The front of a travelling carriage needs a cover that closes its hood and the support below it, yet leaves the band between them open to view. From the centreline and the hood's lower edge, the hood is 760 mm wide and 450 high with 40 mm upper corners, and offers M5 threads at ±280 mm, 60 and 380 mm up; the support offers M5 threads at ±260 mm, 220 and 410 mm down, and two camera arms lie in the same plane, starting 315.5 mm from the centreline below −180 mm. The cover carries nothing but itself, rides far ahead of the guides at up to 2.5 m/s, and ten are made a year.

The cover carries no load, but it sits where weight hurts most. Flat aluminium sheet, 5052-H32 and 3 mm thick, keeps it to about 4 kg; it is laser-cut and powder-coated.

One sheet covers both areas, so hood and support line up without adjustment. The upper part follows the hood: 760 mm wide with 40 mm corners. The lower part is 630 mm wide, which leaves 0.5 mm to the camera arm on each side, and it ends 453 mm below the hood's edge, past the lowest screws.

Between the two, the sides slope inward and a window 180 mm high keeps the band open. Sloping posts, 22 mm wide measured level and 20.7 mm square across, remain at its sides and hold the two halves together as one piece.

Eight 5.5 mm holes take M5 screws from the front, so the cover comes off without reaching inside. Outline and window edges are broken by 0.3 mm for the hands that lift it.

CAD program (build123d, mm):

```python
"""Front panel. The origin lies on the centreline, 75 below the hood's lower edge; z points up and the front faces -y."""

from collections import defaultdict
from build123d import *

CLEAR = {3: 3.2, 4: 4.5, 5: 5.5, 6: 6.6, 8: 9, 10: 11, 12: 13.5, 16: 17.5, 20: 22}  # ISO 273
EDGE_BREAK = 0.3  # brushed onto the cut edges that hands meet


def row(count, pitch, middle=0):
    """Evenly spaced places about a middle."""
    return [middle + (k - (count - 1) / 2) * pitch for k in range(count)]


def grid(xs, ys):
    return [(x, y) for x in xs for y in ys]


def both_halves(half):
    """An outline from the corners of its right half."""
    return [*half, *[(-x, y) for x, y in half[::-1]]]


HOOD_W = 760
HOOD_LOW = 75
HOOD_TOP = 525
HOOD_R = 40
PANEL_T = 3
YOKE_W, YOKE_TOP, YOKE_LOW, WINDOW_POST = 630, -105, -378, 22
YOKE_SCREWS, PANEL_SCREWS = grid(row(2, 520), (-145, -335)), grid(row(2, 560), (135, 455))


def pierce(points, d):
    """Round holes in the sketch at hand."""
    with Locations(*points):
        Circle(d / 2, mode=Mode.SUBTRACT)


def break_edges(sheet, t, size):
    """Chamfers the outline and the openings on both faces of the sheet at hand; round holes stay as they are cut."""
    if not size:
        return
    normals = defaultdict(list)
    for face in sheet.faces():
        for edge in face.edges():
            if not edge.is_closed and round(edge.length, 2) != t:
                normals[edge].append(face.normal_at(edge @ 0.5))
    chamfer([edge for edge, (a, b) in normals.items() if a.get_angle(b) > 45], size)


edge_break = EDGE_BREAK

half = ((YOKE_W / 2, YOKE_LOW), (YOKE_W / 2, YOKE_TOP), (HOOD_W / 2, HOOD_LOW), (HOOD_W / 2, HOOD_TOP))
window = ((YOKE_W / 2 - WINDOW_POST, YOKE_TOP), (HOOD_W / 2 - WINDOW_POST, HOOD_LOW))
with BuildPart() as front:
    with BuildSketch(Plane.XZ) as outline:
        Polygon(*both_halves(half), align=None)
        fillet(outline.vertices().group_by(Axis.Y)[-1], HOOD_R)
        Polygon(*both_halves(window), align=None, mode=Mode.SUBTRACT)
        pierce(YOKE_SCREWS + PANEL_SCREWS, CLEAR[5])
    extrude(amount=PANEL_T)
    break_edges(front, PANEL_T, edge_break)

result = front.part
```
